This is the lowest member of a small quadcopter; it joins four rotor arms, nose and tail. Positions are in mm from the centre between the rotors, nose toward -y, mirrored left and right.

- Arms rest on its upper face. Their M3 screws enter from below at (15, -39), (14.5, -4), (15, 22) and (15, 62).
- Posts with M3 threads stand at (14.5, -76) and (11.5, 106).
- Camera mounts have tabs 9.1 long (along y) by 2.5, at (10.75, -62).
- A video transmitter uses M2 screws on a 20 mm square about (0, 84).
- A hex key must reach four screws above, on a 30.5 mm square about (0, 22).
- A cable tie above it, at (0, 64.5), is threaded from below.
- The arms' undersides stand 3.5 mm off the ground; nothing here may touch it.
- In a crash the motors are pushed down. The front ones sit 94 mm out, on arms swept 20 degrees forward.
- 2,000 a year, without costly tooling.

Only 3.5 mm lies between arms and ground, so thickness and screw heads decide this part. I route it from 2.5 mm carbon-epoxy plate, booked under phenolic laminate, which leaves 1 mm of air. The M3 heads sink flush in 6.72 mm countersinks, 1.8 mm deep, with 0.7 mm of straight hole above them. All cuts are made from one side; the plate is then turned over.

Beside each arm the outline swells to about 32 mm from the centreline. An arm pushed down then bends over a free length of about 68 mm, where a 21 mm edge would leave 78.

The tab slots are 12 by 2.9 mm, so the tabs drop in freely. Plain 3.2 mm holes on the 30.5 mm square pass the key. A 16 by 12.5 mm window gives access to the cable tie, and further windows save weight along the centreline.

The model, in build123d:

```python
"""Bottom plate. Made with its countersinks up, and fitted turned over."""

from build123d import *

SUNK_M3 = 6.72
SUNK_M2 = 4.48
PLATE_T = 2.5
M3_CLEAR = 3.2
M2_CLEAR = 2.2
NOSE_POST, FRONT_POST, REAR_POST, TAIL_POST = (14.5, -76), (14.5, -4), (15, 62), (11.5, 106)
FRONT_BOLT, REAR_BOLT = (15, -39), (15, 22)  # second screw of each arm
STACK_Y, STACK_PITCH = 22, 30.5  # standard 30.5 x 30.5 M3 flight stack
STACK_HOLES = [(sx * STACK_PITCH / 2, sy * STACK_PITCH / 2) for sx in (1, -1) for sy in (-1, 1)]
STACK_SCREWS = [(x, STACK_Y + y) for x, y in STACK_HOLES]
VTX_Y, VTX_PITCH = 84, 20  # standard 20 x 20 M2 transmitter mount
VTX_SCREWS = [(sx * VTX_PITCH / 2, VTX_Y + sy * VTX_PITCH / 2) for sx in (1, -1) for sy in (-1, 1)]
CHEEK_FOOT, CHEEK_FOOT_SLOT = (10.75, -62), (12, 2.9)  # tab slot in the bottom plate: length, width
STRAP_Y = 64.5
BOTTOM_EDGE = [(0, -78.5, 40), (19.5, -83, 5), (19.5, -54, 2), (32, -53.5, 1.5), (28, -37.5, 3), (21, -35, 6), (21, -17, 3), (24, -13.5, 3),
               (24, -6.5, 3), (21, -3, 3), (21, 24, 6), (31.5, 31.5, 2), (25.5, 43, 2), (19.8, 43, 3), (19.8, 67, 6), (17, 72, 6), (16, 111, 4.5)]
BOTTOM_WINDOWS = [[(6, -66, 2.4), (6, -61, 2.4)],
                  [(8, STRAP_Y - 8, 2), (8, STRAP_Y + 4.5, 2)],  # the capacitor's tie is threaded through this one
                  [(0, -37, 1.5), (6, -22, 2), (0, -7, 1.5)], [(0, 8, 1.5), (6, 22, 2), (0, 36, 1.5)], [(0, 73, 1.5), (6, 84, 2), (0, 95, 1.5)]]
DOWN = (Align.CENTER, Align.CENTER, Align.MAX)


def both(*places):
    return [(side * x, y) for x, y in places for side in (1, -1)]


def mirrored(half):
    """A symmetric outline from its corners on the +x side."""
    return half + [(-x, y, r) for x, y, r in reversed(half) if x]


def rounded(corners):
    """A face through corners (x, y, radius)."""
    if sum(a[0] * b[1] - b[0] * a[1] for a, b in zip(corners, corners[1:] + corners[:1])) < 0:
        corners = corners[::-1]
    with BuildSketch() as face:
        Polygon(*[c[:2] for c in corners], align=None)
        for x, y, r in corners:
            if r:
                fillet(face.vertices().sort_by_distance((x, y, 0))[0], r)
    return face.sketch


BOTTOM_HOLES = {M3_CLEAR: both(NOSE_POST, FRONT_BOLT, FRONT_POST, REAR_BOLT, REAR_POST, TAIL_POST) + STACK_SCREWS, M2_CLEAR: VTX_SCREWS}
BOTTOM_SINKS = {SUNK_M3: both(NOSE_POST, FRONT_BOLT, FRONT_POST, REAR_BOLT, REAR_POST, TAIL_POST), SUNK_M2: VTX_SCREWS}

with BuildPart() as plate:
    extrude(rounded(mirrored(BOTTOM_EDGE)), PLATE_T)
    for window in BOTTOM_WINDOWS:
        extrude(rounded(mirrored(window)), PLATE_T, mode=Mode.SUBTRACT)
    with BuildSketch():
        with Locations(*both(CHEEK_FOOT)):
            SlotOverall(*CHEEK_FOOT_SLOT, rotation=90)
    extrude(amount=PLATE_T, mode=Mode.SUBTRACT)
    for d, places in BOTTOM_HOLES.items():
        with Locations(*places):
            Hole(d / 2)
    for d, places in BOTTOM_SINKS.items():
        with Locations(*[(x, y, PLATE_T) for x, y in places]):
            Cone(0, d / 2, d / 2, align=DOWN, mode=Mode.SUBTRACT)

result = plate.part
```
